An action camera and its mount, 137 g together, hang below a drone's battery holder, and this part carries them and closes the holder's open floor. With the craft's centre as datum, the holder has M2.5 threads at (±32, ±38) and a floor opening 55 mm wide that runs back from y = -46; the camera mount is a disc of 37 mm at (7, -5) with two M3 holes 12 mm ahead of and behind its centre, reached only from below once the holder is on. A 16 mm wide strap has to pass through at y = 43, and hard landings reach 3 g; the workshop builds ten craft a year.

A flat plate does the whole job, so I laser-cut it from 5052 aluminium, deburr it and anodise it, with no bends and no tooling. It is 1 mm thick, about the thinnest sheet in which an M3 self-clinching stud holds.

Two such studs sit in 3 mm holes. They let the mount go on with nuts from below, with nobody holding a screw head inside the closed holder. At 3 g the camera pulls with 4 N. Across the 64 mm between the holder's screws, and counting only the 37 mm under the mount less its two stud holes, that is 64 N mm over 5.2 mm³, or about 12 MPa.

The plate is 100 mm square and is centred sideways on the mount, 7 mm to one side, so the screw holes and the strap slot are shifted back by 7 mm. The slot is 18 × 3 mm, which leaves the strap 1 mm at each edge.

CAD program (OpenSCAD, mm):

```openscad
// Camera tray.

$fn = 96;

M25_CLEAR = 2.7;
STUD_HOLE = 3;  // for M3 self-clinching studs
TRAY_SCREWS = [for (x = [-32, 32], y = [-38, 38]) [x, y]];  // up through the camera tray
STRAP_W = 16;
STRAP_SLOT = [3, STRAP_W + 2];
END_SLOT_Y = 43;
TRAY = 100;
TRAY_T = 1;
TRAY_X = 7;
ACTION_Y = -5;
MOUNT_SCREW_Y = 12;
MOUNT_SCREWS = [[0, MOUNT_SCREW_Y], [0, -MOUNT_SCREW_Y]];

module rounded_square(size, r) {
    offset(r = r)
        square(size - 2 * r, center = true);
}

module slot(length, width) {
    hull()
        for (side = [-1, 1])
            translate([side * (length - width) / 2, 0])
                circle(d = width);
}

module tray() {
    linear_extrude(height = TRAY_T)
        difference() {
            rounded_square(TRAY, 2);
            translate([0, ACTION_Y])
                for (p = MOUNT_SCREWS)
                    translate(p)
                        circle(d = STUD_HOLE);
            translate([-TRAY_X, 0])
                for (p = TRAY_SCREWS)
                    translate(p)
                        circle(d = M25_CLEAR);
            translate([-TRAY_X, END_SLOT_Y])
                slot(STRAP_SLOT[1], STRAP_SLOT[0]);
        }
}

tray();
```
